Design the large gear that steers a robot's drive wheel through 95 degrees each way, at 150 N m rated and 400 N m peak. It is clamped between the turning gearbox below (top face z = 0) and the inner ring of a slewing bearing above (face at z = 26). The gearbox has a spigot 59.9 in diameter and 6 high, and twelve M8 threads on a 112 circle. The bearing's inner ring has a 90 mm bore, matching clearance holes, and a face that ends at 146.5 in diameter. The fixed outer ring starts just outside that, at the same height. The pinion has 20 teeth of module 2.5 and 20 degrees, stands 137.5 off the axis, and its teeth span z = -2 to 22. Grease lubricates the mesh. Yearly need: 300.

The pinion and the centres fix the count: 2 x 137.5 / 2.5 - 20 = 90 teeth. At peak torque the teeth carry 400 / 0.1125 = 3.6 kN. On a 20 mm face that is about 160 MPa at the root with a form factor of 0.44, comfortable for 42CrMo4. The teeth are induction hardened against wear, because the steering works the same arc all day.

The face ends at z = 20, and only a 134 mm hub goes on to the bearing. This leaves 6 mm under the fixed outer ring and keeps the hub inside the turning one. A spigot of 89.96, 4 high, centres the gear in the bearing, and the 60 mm bore centres the gearbox. The blank is turned, drilled and hobbed. The spigot is ground last, after hardening. Twelve 9 mm holes let one set of screws clamp all three parts.

The part in CadQuery (millimetres):

```python
"""Ring gear."""

import math
import cadquery as cq

CASE_TOP = 260
CASE_PILOT = 60
MODULE = 2.5
RING_TEETH = 90
BACKLASH = 0.1
RING_FACE = 20
RING_HUB = 134
SLEW_BORE = 90
SLEW_IN = 112
SLEW_LOW = 286
SLEW_SPIGOT = 4
SLEW_PILOT = SLEW_BORE - 0.04
CLEAR = {3: 3.4, 4: 4.5, 5: 5.5, 6: 6.6, 8: 9, 10: 11, 12: 13.5, 16: 17.5}


def sin(angle):
    return math.sin(math.radians(angle))


def cos(angle):
    return math.cos(math.radians(angle))


def spread(start, end, count):
    return [start + (end - start) * k / (count - 1) for k in range(count)]


def gear(teeth, high):
    """Involute spur teeth of 20 degrees, with a tooth on +x."""
    pitch = MODULE * teeth / 2
    base, tip, root = pitch * cos(20), pitch + MODULE, pitch - 1.25 * MODULE
    roll = lambda r: math.degrees(math.sqrt(max(r * r / base**2 - 1, 0)) - math.acos(min(base / r, 1)))
    half = lambda r: 90 / teeth - math.degrees(BACKLASH / 2 / pitch) + roll(pitch) - roll(r)
    polar = lambda r, a: (r * cos(a), r * sin(a))
    start = root + 0.38 * MODULE
    toe = half(start) + math.degrees(0.3 * MODULE / root)
    step = 360 / teeth
    rim = cq.Workplane("XY").moveTo(*polar(root, -toe))
    for k in range(teeth):
        mid = k * step
        rim = (
            rim.radiusArc(polar(start, mid - half(start)), 0.45 * MODULE)
            .spline([polar(r, mid - half(r)) for r in spread(start, tip, 5)[1:]], includeCurrent=True)
            .threePointArc(polar(tip, mid), polar(tip, mid + half(tip)))
            .spline([polar(r, mid + half(r)) for r in spread(tip, start, 5)[1:]], includeCurrent=True)
            .radiusArc(polar(root, mid + toe), 0.45 * MODULE)
            .threePointArc(polar(root, mid + step / 2), polar(root, mid + step - toe))
        )
    return rim.close().extrude(high, combine=False)


top = SLEW_LOW - CASE_TOP
ring = (
    gear(RING_TEETH, RING_FACE)
    .faces(">Z")
    .workplane(origin=(0, 0, 0))
    .circle(RING_HUB / 2)
    .extrude(top - RING_FACE)
    .faces(">Z")
    .workplane(origin=(0, 0, 0))
    .circle(SLEW_PILOT / 2)
    .extrude(SLEW_SPIGOT)
    .faces(">Z")
    .edges()
    .chamfer(1)
)
ring = (
    ring.faces(">Z")
    .workplane(origin=(0, 0, 0))
    .hole(CASE_PILOT)
    .faces(">Z")
    .workplane(origin=(0, 0, 0))
    .polarArray(SLEW_IN / 2, 0, 360, 12)
    .hole(CLEAR[8])
)

result = ring
```
